- Lid over a motor and belt in a robot's elbow, taken off for service.
- Datum on the housing's flat seam: u to the rear, v across, h square to the seam.
- Seam: starts at a step at u = -73, where it is about 88 mm wide; widens to about 120 mm near u = 70; rounds off to an end at u = 102. A seal on it is 0.8 mm thick when squeezed.
- M4 threads at (u, v) = (-54, ±40.5), (14, ±51.5), (86, ±46).
- The outside carries on the housing's flanks; at the step the housing's top stands 3 mm above the seam.
- Underneath: motor up to h = 16 near u = 12; air hoses up to h = 26 near u = 70, moving.
- 3,000 a year; indoors, IP40, visible, earthed through its screws.

The lid has to blend into a doubly curved housing, keep dust out and conduct. I choose an A380 pressure die casting with 2.5 mm walls, 1.9 mm round the screw pockets, painted except at the screw seats.

It grows from about 3 mm at the front step to about 45 mm at the rear, where it carries the flanks on and closes them. This leaves height over the motor and the hoses. Hoses can still swing against the inside, so that contact needs a wear test.

The front edge stands 0.8 mm off the step and leans with draft. All six M4 screws have 3 mm of metal under their heads. All six pockets are 8.5 mm wide at the floor and open outward through the sloping flanks, the front ones straight across v. Round pockets would leave a lip outside each front head that is only 0.6 mm thick at the pocket's floor and runs out to a sharp edge 0.9 mm higher. They would leave next to no wall outside the middle heads, and outside the rear ones a lump about 5 mm thick, which invites pores. All pockets widen outward so that the die can leave them.

The model, in build123d:

```python
"""Elbow cover."""

import math
from functools import cache
from itertools import pairwise
from typing import NamedTuple
from build123d import *

COVER_WALL = 2.5
DRAFT = math.tan(math.radians(1.5))
PRINT = 15  # a screw's boss and its open pocket run so far outward from the screw
OVER = 6  # the shape of a screw's boss starts so far below the seam
GASKET = 0.8
PITCH = {2.5: 0.45, 3: 0.5, 4: 0.7, 5: 0.8, 6: 1, 8: 1.25, 10: 1.5, 12: 1.75}
CLEARANCE = {2.5: 2.9, 3: 3.4, 4: 4.5, 5: 5.5, 6: 6.6, 8: 9, 12: 13.5}
HEAD = {2.5: 4.5, 3: 5.5, 4: 7, 5: 8.5, 6: 10, 8: 13, 12: 18}  # ISO 4762
RIDGE_R = 200  # rounds the flats where their drafts meet
ELBOW_ROWS = [
    (-188, -14, 97, 59, 47, 7, 47, 7, 4),
    (-124, -20, 110, 63, 51, 8, 49, 10, 4),
    (-76, -25, 120, 65, 52, 8, 42, 22, 4),
    (0, -30, 120, 65, 52, 8, 42, 34, 4),
    (40, -28, 120, 64, 50, 8, 42, 36, 4),
    (68, 0, 119, 62, 46, 9, 39, 34, 4),
    (86, 24, 109, 56, 40, 9, 34, 26, 4),
    (97, 42, 98, 46, 31, 9, 27, 16, 3),
]
LID_SLOPE, LID_AT, LID_FRONT = 18, 94, -73  # the elbow cover's seam: its fall, its height over the origin of the elbow's frame, its front end
SIDES = (-1, 1)
LEAST_DRAFT = math.tan(math.radians(0.6))


def polar(radius, angle, centre=(0, 0)):
    return centre[0] + radius * math.cos(math.radians(angle)), centre[1] + radius * math.sin(math.radians(angle))


class Bolts(NamedTuple):
    """A set of screws and the holes that they take."""
    way: str  # from the tapped face toward the heads
    level: float  # of the tapped face
    spots: list  # the other two coordinates, in the order x, y, z
    d: float
    length: float
    grip: float = 0  # thickness under the head
    through: float = 0  # thickness of the tapped wall, if the holes pass it
    standard: str = "ISO4762"

    def at(self, height):
        return self.level + (height if self.way[0] == "+" else -height)

    @property
    def thread(self):
        return self.through or self.length - self.grip + 2 * PITCH[self.d]

    @property
    def drilled(self):
        return self.thread + 2 * PITCH[self.d]


LID_SCREWS = Bolts("+Z", 0, [(x, side * y) for side in SIDES for x, y in ((-54, 40.5), (14, 51.5), (86, 46))[::side]], 4, 10, 3 + GASKET)
LID = Pos(0, 0, LID_AT) * Rot(0, LID_SLOPE, 0)  # the elbow cover's seam, in the elbow's frame
WAY = {"+X": Vector(1, 0, 0), "-X": Vector(-1, 0, 0), "+Y": Vector(0, 1, 0), "-Y": Vector(0, -1, 0), "+Z": Vector(0, 0, 1), "-Z": Vector(0, 0, -1)}
FAR = 600  # beyond every piece


def spot(axis, level, u=0, v=0):
    """The point at that level along the axis; u and v are the other two coordinates, in the order x, y, z."""
    return Vector({"X": (level, u, v), "Y": (u, level, v), "Z": (u, v, level)}[axis[-1]])


def arcs_round(circles, inset=0):
    """The arcs (start, middle, end) of a belt that runs anticlockwise round circles (u, v, radius); a negative radius is a hollow."""
    circles = [(u, v, r - inset) for u, v, r in circles]
    normals = [math.degrees(math.atan2(b[1] - a[1], b[0] - a[0]) - math.acos((a[2] - b[2]) / math.dist(a[:2], b[:2]))) for a, b in pairwise(circles + circles[:1])]
    arcs = []
    for k, (u, v, r) in enumerate(circles):
        sweep = (normals[k] - normals[k - 1]) % math.copysign(360, r)
        arcs.append([polar(r, normals[k - 1] + sweep * share, (u, v)) for share in (0, 0.5, 1)])
    return arcs


def arcs_at(corners):
    """The same for a polygon of corners (u, v) or (u, v, fillet); a sharp corner gives one point."""
    arcs = []
    for k, corner in enumerate(corners):
        if len(corner) == 2:
            arcs.append([corner])
            continue
        here = Vector(corner[:2])
        back, ahead = ((Vector(other[:2]) - here).normalized() for other in (corners[k - 1], corners[(k + 1) % len(corners)]))
        half = math.acos(back.dot(ahead)) / 2
        run, rise = corner[2] / math.tan(half), corner[2] / math.sin(half) - corner[2]
        arcs.append([(p.X, p.Y) for p in (here + back * run, here + (back + ahead).normalized() * rise, here + ahead * run)])
    return arcs


def outline(arcs, place):
    """The closed wire of these arcs and the lines between them; place(u, v) gives each point in space."""
    arcs = [[place(*point) for point in arc] for arc in arcs]
    edges = []
    for arc, following in pairwise(arcs + arcs[:1]):
        if len(arc) == 3:
            edges.append(Edge.make_three_point_arc(*arc))
        edges.append(Edge.make_line(arc[-1], following[0]))
    return Wire(edges)


def slab(axis, circles, *levels):
    """The outline round the circles, drawn along the axis through levels; (level, inset) gives draft and bevels."""
    levels = [level if isinstance(level, tuple) else (level, 0) for level in levels]
    wires = [outline(arcs_round(circles, inset), lambda u, v: spot(axis, level, u, v)) for level, inset in levels]
    if len({inset for _, inset in levels}) == 1:
        return Solid.extrude(Face(wires[0]), spot(axis, levels[-1][0] - levels[0][0]))
    return Solid.make_loft(wires, ruled=True)


def revolved(axis, corners, centre=(0, 0)):
    """The closed profile of corners (radius, level) or (radius, level, fillet), turned about the axis."""
    profile = outline(arcs_at(corners), lambda r, level: spot(axis, level, centre[0] + r, centre[1]))
    return Solid.revolve(Face(profile), 360, Axis(spot(axis, 0, *centre), spot(axis, 1)))


def turned(axis, corners, centre=(0, 0)):
    """The same, solid down to the axis."""
    return revolved(axis, [(0, corners[0][1]), *corners, (0, corners[-1][1])], centre)


def post(axis, diameter, top, root, centre=(0, 0), draft=DRAFT):
    """A round with draft, of that diameter at "top" and wider at "root"; it can cut a round pocket, from its floor outward."""
    return turned(axis, [(diameter / 2, top), (diameter / 2 + draft * abs(top - root), root)], centre)


def block(x=(-FAR, FAR), y=(-FAR, FAR), z=(-FAR, FAR)):
    return Solid.make_box(*(abs(b - a) for a, b in (x, y, z)), Plane(origin=(min(x), min(y), min(z))))


def roof(way, level, pull, slope=LEAST_DRAFT):
    """All that lies beyond a face which looks that way, and falls with draft to both sides of the parting."""
    edge = next(axis for axis in "XYZ" if axis not in (way[1], pull))
    out, along = WAY[way], WAY["+" + pull]
    ridge = spot(way, level) - WAY["+" + edge] * FAR
    corners = [ridge, ridge + (along - out * slope) * FAR, ridge + (along + out) * FAR, ridge + (out - along) * FAR, ridge - (along + out * slope) * FAR]
    return Solid.extrude(Face(Wire.make_polygon(corners)), WAY["+" + edge] * 2 * FAR)


def cleared(bolts, sunk=0):
    """The clearance holes of a set of screws, under counterbores that are so deep."""
    r, head = CLEARANCE[bolts.d] / 2, HEAD[bolts.d] / 2 + 0.5
    steps = [(r, -1), (r, bolts.grip), (head, bolts.grip), (head, bolts.grip + sunk)] if sunk else [(r, -1), (r, bolts.grip + 1)]
    return [turned(bolts.way, [(radius, bolts.at(height)) for radius, height in steps], at) for at in bolts.spots]


def even(rows, step):
    """Rows at even steps, on curves that pass through the given ones and never overshoot them."""
    rates = [[(q - p) / (b[0] - a[0]) for p, q in zip(a, b)] for a, b in pairwise(rows)]
    slopes = [rates[0], *([2 * p * q / (p + q) if p * q > 0 else 0 for p, q in zip(a, b)] for a, b in pairwise(rates)), rates[-1]]
    length = rows[-1][0] - rows[0][0]
    count, out = round(length / step), []
    for i in range(count + 1):
        place = rows[0][0] + length * i / count
        k = max(j for j in range(len(rows) - 1) if rows[j][0] <= place)
        h = rows[k + 1][0] - rows[k][0]
        t = (place - rows[k][0]) / h
        weights = (1 + 2 * t) * (1 - t) ** 2, t * t * (3 - 2 * t), t * (1 - t) ** 2 * h, t * t * (t - 1) * h
        out.append([sum(w * v for w, v in zip(weights, values)) for values in zip(rows[k], rows[k + 1], slopes[k], slopes[k + 1])])
    return out


def half_section(row, fillet):
    """The corners (across, y, fillet) on the +y side of a row's section: two flats, two bevels and a crowned flank."""
    _, low, high, half, low_flat, low_run, high_flat, high_run, crown = row
    flank = (high - high_run - low - low_run) / 2
    return [
        (low + DRAFT * low_flat, low_flat, fillet),
        (low + low_run, half - crown, fillet),
        (low + low_run + flank, half + crown / 2, flank**2 / (2.25 * crown)),
        (high - high_run, half - crown, fillet),
        (high - DRAFT * high_flat, high_flat, fillet),
    ]


def thinned(rows, wall):
    """The rows of the room that a wall leaves inside."""
    out = []
    for k, (place, low, high, half, low_flat, low_run, high_flat, high_run, crown) in enumerate(rows):
        a, b = rows[max(k - 1, 0)], rows[min(k + 1, len(rows) - 1)]
        at_low, at_high, at_side = (wall * math.hypot(1, (b[i] - a[i]) / (b[0] - a[0])) for i in (1, 2, 3))
        out.append((place, low + at_low, high - at_high, half - at_side, low_flat - 0.7 * at_side, low_run - 0.25 * wall, high_flat - 0.7 * at_side, high_run - 0.25 * wall, crown))
    return out


def limb(axis, rows, wall=0, fillet=5, step=10, round_end=None):
    """A smooth link through rows along X or Z, or with a wall the room in it. round_end: the row (0 or -1) that closes in half a turn about Y."""
    rows = thinned(even(rows, step), wall)

    def wire(row, corners):
        return outline(arcs_at(corners), lambda across, y: Vector(across, y, row[0]) if axis == "Z" else Vector(row[0], y, across))

    sections = []
    for row in rows:
        side = half_section(row, fillet)
        sections.append(wire(row, [(row[1], 0, RIDGE_R), *side, (row[2], 0, RIDGE_R), *((a, -y, r) for a, y, r in reversed(side))]))
    body = Solid.make_loft(sections)
    if round_end is None:
        return body
    centre = spot(axis, rows[round_end][0])
    half = Face(sections[round_end]).split(Plane(centre, z_dir=(-1, 0, 0) if axis == "Z" else (0, 0, -1)))
    return body.fuse(Solid.revolve(half, 180, Axis(centre, (0, 1, 0))), tol=1e-3)


@cache
def elbow_skin(wall=0):
    return limb("X", ELBOW_ROWS, wall, fillet=6 - wall / 2, step=7).cut(roof("+X", ELBOW_ROWS[-1][0] - 0.2 - wall, "Y"))


def cut(*tools):
    """Takes solids and lists of solids away from the part that is being built."""
    for tool in tools:
        add(tool, mode=Mode.SUBTRACT, clean=False)


def trim(**limits):
    """Faces the part that is being built to these limits."""
    add(block(**limits), mode=Mode.INTERSECT, clean=False)


def to_rim(form):
    """For each screw of a cover: its spot, and one beyond the rim."""
    spots = [Vector(at) for at in form.screws.spots]
    middle, pairs = sum(spots, Vector()) / len(spots), []
    for k, at in enumerate(spots):
        out = WAY["+X"] if k in form.sideways else WAY["+Y"] if k in form.across else (spots[(k + 1) % len(spots)] - spots[k - 1]).normalized().cross(Vector(0, 0, 1))
        pairs.append([(end.X, end.Y) for end in (at, at + out * math.copysign(PRINT, out.dot(at - middle)))])
    return pairs


def screw_bosses(form, height=60):
    """Inside a cover: the metal round each screw's pocket, which runs out into the rim."""
    bolts = form.screws
    return [slab(bolts.way, [(*end, HEAD[bolts.d] / 2 + 2.4) for end in ends], bolts.at(-OVER), (bolts.at(height), -DRAFT * height)) for ends in to_rim(form)]


def screw_pockets(form, height=60):
    bolts, pockets = form.screws, []
    d, floor, top = HEAD[bolts.d] + 1.5, bolts.at(bolts.grip), bolts.at(height)
    for k, ends in enumerate(to_rim(form)):
        if k not in form.closed:
            pockets.append(slab(bolts.way, [(*end, d / 2) for end in ends], floor, (top, -DRAFT * height)))
        else:
            pockets.append(post(bolts.way, d, floor, top, ends[0]))
    return pockets


class Cover(NamedTuple):
    """What a cover is cut from: a skin and the room in it, above the face that its screws go into."""
    skin: Part
    room: Part
    screws: Bolts
    closed: tuple = ()  # the screws whose pockets are round; the others are open to the rim
    sideways: tuple = ()  # those that open along x, although they stand at a corner
    across: tuple = ()  # those that open along y, although they stand at a corner


def cover_room(form):
    bolts = form.screws
    with BuildPart() as room:
        add(form.room)
        trim(**{bolts.way[1].lower(): (bolts.at(-1), bolts.at(FAR))})
        cut(screw_bosses(form))
    return room.solids().sort_by(SortBy.VOLUME)[-1]


def cover(form):
    bolts = form.screws
    with BuildPart() as shell:
        add(form.skin)
        trim(**{bolts.way[1].lower(): (bolts.at(GASKET), bolts.at(FAR))})
        cut(cover_room(form), screw_pockets(form), cleared(bolts))
    return shell.part


def elbow_cover_form():
    """In the frame of its seam."""
    ends = [Plane((LID_FRONT + GASKET + wall, 0, 0), z_dir=(-1, 0, 2 * DRAFT)) for wall in (0, COVER_WALL)]
    return Cover(*((LID.inverse() * solid).split(end, Keep.BOTTOM) for solid, end in zip((elbow_skin(), elbow_skin(COVER_WALL)), ends)), LID_SCREWS, across=(2, 3))


@cache
def make_elbow_cover():
    return cover(elbow_cover_form())


result = make_elbow_cover()
```
